Two pallet forks, 150 mm wide and centred at x = ±210, join the front of this upright heel (y = 0), between z = 25 and 85 above the floor; side cheeks stand at x = ±323 and reach down to z = 45. A push rod up to 30 mm wide passes under each fork's top plate at x = ±210, where the fork pulls forward with 27 kN and a shaft lug behind, welded between z = 86 and 152, pulls back as hard; strips beside each rod and a cross beam at z = 152 stiffen the back. The heel also takes a cover with M6 screws at x = ±280, z = 310 and 640, an M18 × 1 pallet sensor at x = 0, z = 58, a sensor box with M4 screws at x = 56 and 114, z = 215, a cable clip with an M4 screw at x = 75, z = 380, sensor leads at x = ±151, z = 75, and a key to the lug's set screw at x = -210, z = 99, on 200 trucks a year.

The opposed pulls of fork and shaft lug decide this plate. Each rod gets a way through, 70 mm wide and up to z = 80, and the lug sits right above it. With the opening's edges stiffened, the strip from z = 80 to 152 spans 70 mm: 27 kN × 70 / 4 = 0.47 kNm. At 15 mm thickness, and less a 10 mm key hole, its modulus is 62 × 15² / 6 = 2,325 mm³, so it sees 203 MPa. That calls for S355.

The outline is plasma cut from one plate, 646 mm wide and from z = 25 to 678, which squares both forks and both cheeks to each other. The lower corners slope up to the cheeks' feet.

Cover, box, clip and sensor screw into tapped holes. Nuts for the cover would be hard to reach behind the heel; box and clip sit behind it, and their nuts would stand out in front, in the way of cover and pallet. Leads pass through 10 mm holes, and another at x = -210, z = 99 lets a key reach the shaft's set screw.

The model, in FreeCAD:

```python
"""Back plate."""

import FreeCAD as App
import Part
from FreeCAD import Vector

HALF = 333  # half the body's width
FORK_W = 150
FORK_SPAN = 570
FORK_TOP = 85
FORK_H = 60
FORK_T = 5
FORK_X, FORK_LOW = (FORK_SPAN - FORK_W) / 2, FORK_TOP - FORK_H
STIFFENER_Z = (28, 70)
CONDUIT_D = 10
CONDUIT_X = 59
CONDUIT_AT = (FORK_X - CONDUIT_X, STIFFENER_Z[1] + CONDUIT_D / 2)
PALLET_SENSOR_Z = 58
BACK_T, BACK_TOP, CHEEK_T, CHEEK_LOW = 15, 678, 10, 45
CHEEK_X = HALF - CHEEK_T
REAR_SCREWS = [(x, z) for x in (-280, 280) for z in (310, 640)]
ROD_WAY = 70
HUB_AT = (85, 215)
HUB_HOLES = 58
CRANK_AT = (-55, 99)
LEAD_WAY_D = 10
LOOP_Z = (380, 440)  # heights of a cable's two clips; only the first is on this plate
SIDES = (-1, 1)


def grid(across, along, centre=(0, 0)):
    """Two holes in a row, or four in a rectangle."""
    return [(centre[0] + i * across / 2, centre[1] + j * along / 2) for i in SIDES for j in (SIDES if along else (0,))]


def both_sides(points):
    """The right half of an outline, followed by its mirror image."""
    return [*points, *((-x, z) for x, z in reversed(points))]


def outline(points):
    """A polygon in the plane y = 0."""
    at = [Vector(x, 0, z) for x, z in points]
    return Part.Face(Part.makePolygon([*at, at[0]]))


def holes(points, d, depth):
    """Cylinders for holes from the plane y = 0 towards -y."""
    return [Part.makeCylinder(d / 2, depth, Vector(x, 0, z), Vector(0, -1, 0)) for x, z in points]


def clip_reach(d):
    """From a cable's axis to the screw of its P-clip."""
    return d / 2 + 8


HEEL_FOOT = FORK_SPAN / 2 + 12
LOOP_SCREWS = [(HUB_AT[0] - clip_reach(4), z) for z in LOOP_Z]

opening, top = ROD_WAY / 2, FORK_TOP - FORK_T
right = [(FORK_X - opening, FORK_LOW), (FORK_X - opening, top), (FORK_X + opening, top), (FORK_X + opening, FORK_LOW), (HEEL_FOOT, FORK_LOW), (CHEEK_X, CHEEK_LOW), (CHEEK_X, BACK_TOP)]
part = outline(both_sides(right)).extrude(Vector(0, -BACK_T, 0))

# the upper corners of the two rod ways
corners = [e for e in part.Edges if abs(e.CenterOfMass.z - top) < 0.01 and abs(e.CenterOfMass.y + BACK_T / 2) < 0.01]
part = part.makeFillet(4, corners)

part = part.cut([
    *holes(REAR_SCREWS, 6, BACK_T),
    *holes(grid(HUB_HOLES, 0, HUB_AT) + LOOP_SCREWS[:1], 4, BACK_T),
    *holes(both_sides([CONDUIT_AT]), LEAD_WAY_D, BACK_T),
    *holes([(-FORK_X, CRANK_AT[1])], LEAD_WAY_D, BACK_T),  # for the cross shaft's set screw
    *holes([(0, PALLET_SENSOR_Z)], 18, BACK_T),  # M18 x 1 sensor
])

result = part
Part.show(result)
```
